- A springy feeler for a robot mouse. Bent by an obstacle, it touches the wall of a plated hole and closes a circuit.
- Datum: middle of the root hole, 0.9 mm, in a 1 mm board. x is to the mouse's left, y rearward, z square to the board, which slopes 21.5° down to the nose.
- Contact hole: 3.3 mm, centred at (10.1, 0, -3.0). Stay near its middle.
- A second, similar feeler shares both holes. Another pair crosses about 2 mm behind.
- The nose's front is 11 mm ahead of the contact hole; the tip should lead it by 20 mm.
- It must close with less than 0.1 N at the tip, spring back, and be soldered at the root.
- It is threaded tip first through the contact hole.
- Needed: 10,000 a year.

To spring back from large bends the feeler wants thin, hard wire: music wire of 0.25 mm, shaped on a wire former. Brass plating lets it take solder and make contact.

It is one hairpin. Both ends stand in the root hole, 0.5 mm proud for soldering. The strands run 0.3 mm apart down to a knee, then across the nose and through the contact hole, so more than 10 mm can bend before the contact. They aim 0.25 mm behind the hole's middle.

3.5 mm beyond the hole they part into a slim loop, about 4 mm at its widest, which looks like a whisker and pinches together for threading. The loop points 33° forward and 2° up from level. It reaches 62 mm, so the tip leads the nose by 62 x sin 33° - 11 = 23 mm.

With the tip 14 mm back, two strands 76 mm long push with 3 x 79 Nmm² x 14 / 76³ = 0.008 N.

The part in CadQuery (millimetres):

```python
"""Left front whisker."""

import math

import cadquery as cq

LEFT, RIGHT = 1, -1  # the mouse's own sides; its nose points to -y
BOARD = 1.0
SLOPE = 21.5  # of the top board, down to the nose
TAPER = 12.5  # of each of its long edges
LEAN = 30  # of the side boards, out from square
LEDGE = 0.3  # so much of a side board's edge lies under the top board
REAR_Y = 50
REAR_HALF = 23
ROOT_X = 2
ROOT_Y = -25
WHISKER_HOLE_AT = (76.5, 3)
WHISKER_D, STRAND_PITCH, TIP_R, KINK_R, BOW_R = 0.25, 0.3, 0.5, 3, 200  # each loop is a hairpin of brass-plated music wire
ROOT_OUT = 0.5  # the ends of the wire, above the board
KNEE_DOWN, KNEE_R = 5, 0.8  # both strands stand in the far root's solder, and spring all the way from there
KNEE_BACK = {LEFT: 0.3, RIGHT: 2.4}  # behind the root, so that the two bundles cross without touching
WHISKER_SET = 0.25  # behind the middle of the hole, as it is pushed back
KINK_OUT, BOW, BOW_AT = 3.5, 2.4, 0.45  # from the hole to where the loops part; half a loop's width, and where it is widest
LOOPS = {"front": (70, 33, 2), "rear": (72, 12, 4)}  # length to where the strands would meet, degrees forward, degrees up


def turn(axis, angle): return cq.Location((0, 0, 0), axis, angle)


def point(place, x=0, y=0, z=0): return cq.Vector(*(place * cq.Location((x, y, z))).toTuple()[0])


def way(place, x, y, z): return point(place, x, y, z) - point(place)


def flat(hand, along, down):
    """A place on a side board, in that board's own x and y."""
    return -hand * along, -down


def side(hand):
    """A side board under the top board's face: the top board rests on its edge."""
    return (
        cq.Location((hand * REAR_HALF, REAR_Y, -BOARD))
        * turn((0, 0, 1), hand * (90 - TAPER))
        * turn((1, 0, 0), 90 - LEAN)
        * cq.Location((0, 0, -LEDGE))
    )


def on_side(hand, at, z=BOARD / 2):
    return point(side(hand), *flat(hand, *at), z)


def whisker_hole(hand):
    """Where a whisker passes through its side board, from its root."""
    return on_side(hand, WHISKER_HOLE_AT) - cq.Vector(-hand * ROOT_X, ROOT_Y - WHISKER_SET, -BOARD / 2)


def whisker_knee(hand): return cq.Vector(0, KNEE_BACK[hand], BOARD / 2 - KNEE_DOWN)


def loop_frame(hand, loop):
    _, forward, up = LOOPS[loop]
    return turn((1, 0, 0), -SLOPE) * turn((0, 0, 1), -hand * forward) * turn((0, 1, 0), -hand * up)


def rounded_path(points, radii):
    """A wire through the points, each inner corner rounded to its own radius."""
    edges, start = [], points[0]
    for before, corner, after, r in zip(points, points[1:], points[2:], radii):
        back, on = (before - corner).normalized(), (after - corner).normalized()
        half = back.getAngle(on) / 2
        first, last = corner + back * (r / math.tan(half)), corner + on * (r / math.tan(half))
        middle = corner + (back + on).normalized() * (r / math.sin(half) - r)
        edges += [cq.Edge.makeLine(start, first), cq.Edge.makeThreePointArc(first, middle, last)]
        start = last
    edges.append(cq.Edge.makeLine(start, points[-1]))
    return cq.Wire.assembleEdges(edges)


def whisker_path(hand, loop):
    """From the root down to the knee, across the nose and through the side board, out to the tip, and back beside itself.
    The front loop lies inside the rear one's knee. The origin is the middle of the root hole."""
    hole, knee = whisker_hole(hand), whisker_knee(hand)
    up, out = knee.normalized() * -1, (hole - knee).normalized()
    nest = STRAND_PITCH / 2 * (1 if loop == "front" else -1)
    shift = (up + out) * (nest / up.cross(out).Length)
    end, kink = up * (BOARD / 2 + ROOT_OUT) + (shift - up * shift.dot(up)), hole + out * KINK_OUT + shift
    along, across = way(loop_frame(hand, loop), hand * LOOPS[loop][0], 0, 0), way(loop_frame(hand, loop), 0, BOW, 0)
    aside = up.cross(out).normalized() * (hand * STRAND_PITCH / 2)
    strands = [[end + aside * s, knee + shift + aside * s, kink + aside * s, kink + along * BOW_AT + across * s] for s in (1, -1)]
    radii = [KNEE_R - nest, KINK_R, BOW_R]
    return rounded_path([*strands[0], kink + along, *strands[1][::-1]], [*radii, TIP_R, *radii[::-1]])


path = whisker_path(LEFT, "front")
d = WHISKER_D

result = (
    cq.Workplane(cq.Plane(path.positionAt(0), normal=path.tangentAt(0)))
    .circle(d / 2)
    .sweep(path, transition="transformed")
)
```
